We need the body that joins the front and rear brackets of a small servo motor. The bracket faces stand 75 mm apart. Datum: motor axis and front end, with +x towards the cables.

- Brackets: a 54.99 mm pilot enters each end by 2 mm.
- Stator: twelve loose steel segments forming a ring 54.95 mm across, from 5 to 59 mm. They are bonded in at 150 C and must be squeezed together on cooling. Torque reaction is 3.8 N m.
- Four M3 tie bolts run through at (26, 15), (-15, 26), (-26, -15) and (15, -26).
- Power lead: a 7.5 mm rubber sleeve on the +x side, 69.6 mm back.
- Earth: M3 screw at (26, -15), entering from the rear. Lug, washer and head stack 3.6 mm high.
- M5 flange screws with 8.5 mm heads at (±24.75, ±24.75) need access from behind.

Stay inside a 60 mm square. We build 20,000 a year, and shorter and longer motors must reuse the tooling.

Every motor length must come from one tool, so the frame is extruded in 6063-T6 and sawn to 75 mm. A casting with 1.5 degrees of draft would leave 75 x tan 1.5 = 2 mm a side to bore out.

The die also forms the 3.4 mm bolt holes, which saves drilling 22 diameters deep. They sit in lobes beside the recessed corners, with 0.8 mm left to the bore. The recesses leave 5.6 mm round each flange screw's axis, enough for its head.

The bore is 55 mm for pilots and stator, and a 53.6 mm ridge stops the stator at 5 mm. On cooling, aluminium shrinks more than steel: 55 x 11e-6 x 130 = 0.08 mm. That closes the ring and stresses the frame to about 0.08 / 55 x 70,000 = 102 MPa on average, more at the 1.9 mm corner walls.

A pocket 5 mm deep keeps the earth screw's head clear of the rear bracket.

CAD program (build123d, mm):

```python
"""Frame."""

from math import cos, radians, sin
from build123d import *

SIDE, RECESS_AT, RECESS_R = 60, 19, 6
FRAME_Z = 11.5
BAND_Z = 86.5
FRAME_L = BAND_Z - FRAME_Z
BORE_D = 55
STOP_D, STOP_L, STOP_RAMP = 53.6, 1, 2  # ridge in the bore that the stator drops on to
LOBE_X, LOBE_Y, M3_CLEAR = 26, 15, 3.4
EARTH_Z, EARTH_W, EARTH_ANGLE, M3_TAP, M3_DRILL = 81.5, 6.4, 150, 6.5, 8
WINDOW_Z = 81.1
WINDOW_D = 7.5
STACK_Z = 16.5


def polar(r, angle):
    return r * cos(radians(angle)), r * sin(radians(angle))


def quarters(x, y):
    return [(x, y), (-y, x), (-x, -y), (y, -x)]


TIE_BOLTS = quarters(LOBE_X, LOBE_Y)
EARTH_AT = (LOBE_X, -LOBE_Y)


def half_section(*points):
    """The section of a round piece, from (diameter, z) corners."""
    with BuildSketch(Plane.XZ) as section:
        Polygon(*[(d / 2, z) for d, z in dict.fromkeys(points)], align=None)
    return section.sketch


def body_outline(inset=0):
    """The square with four recessed corners that all housing sections share."""
    with BuildSketch() as outline:
        Rectangle(SIDE - 2 * inset, SIDE - 2 * inset)
        width = SIDE - 2 * (RECESS_AT - inset)
        with GridLocations(SIDE, SIDE, 2, 2):
            RectangleRounded(width, width, RECESS_R + inset, mode=Mode.SUBTRACT)
        fillet(outline.vertices().group_by(SortBy.DISTANCE)[-1], 1)
    return outline.sketch


def tapped_hole(d, pitch, thread, depth):
    """The room of a blind tapped hole, from z = 0 downward."""
    core = d - pitch
    with BuildPart() as hole:
        revolve(half_section((0, 0), (d, 0), (d, -thread), (core, -thread), (core, -depth), (0, -depth - 0.3 * core)), Axis.Z)
    return hole.part


def cable_side(z, y=0, height=0):
    """A place on the cable side: its z points out of the motor, its x rearward."""
    return Plane((SIDE / 2 + height, y, z), x_dir=(0, 0, 1), z_dir=(1, 0, 0)).location


STOP_Z = STACK_Z - FRAME_Z
FRAME_STOP = [(BORE_D, STOP_Z), (STOP_D, STOP_Z), (STOP_D, STOP_Z - STOP_L), (BORE_D, STOP_Z - STOP_L - STOP_RAMP)]

with BuildPart() as frame:
    with BuildSketch():
        add(body_outline())
        Circle(BORE_D / 2, mode=Mode.SUBTRACT)
        with Locations(*TIE_BOLTS):
            Circle(M3_CLEAR / 2, mode=Mode.SUBTRACT)
    extrude(amount=FRAME_L)
    chamfer(frame.edges().filter_by(GeomType.CIRCLE).group_by(SortBy.RADIUS)[-1], 0.3)
    revolve(half_section(*FRAME_STOP), Axis.Z)
    with BuildSketch(Plane.XY.offset(EARTH_Z - FRAME_Z)):  # pocket for the earth lug
        SlotCenterPoint(Vector(EARTH_AT) + Vector(polar(3, EARTH_ANGLE)), EARTH_AT, EARTH_W)
    extrude(amount=BAND_Z - EARTH_Z, mode=Mode.SUBTRACT)
    with Locations((*EARTH_AT, EARTH_Z - FRAME_Z)):
        add(tapped_hole(3, 0.5, M3_TAP, M3_DRILL), mode=Mode.SUBTRACT)
    with Locations(cable_side(WINDOW_Z - FRAME_Z)):
        CounterSinkHole(WINDOW_D / 2, WINDOW_D / 2 + 0.1, depth=5, counter_sink_angle=90)

result = frame.part
```
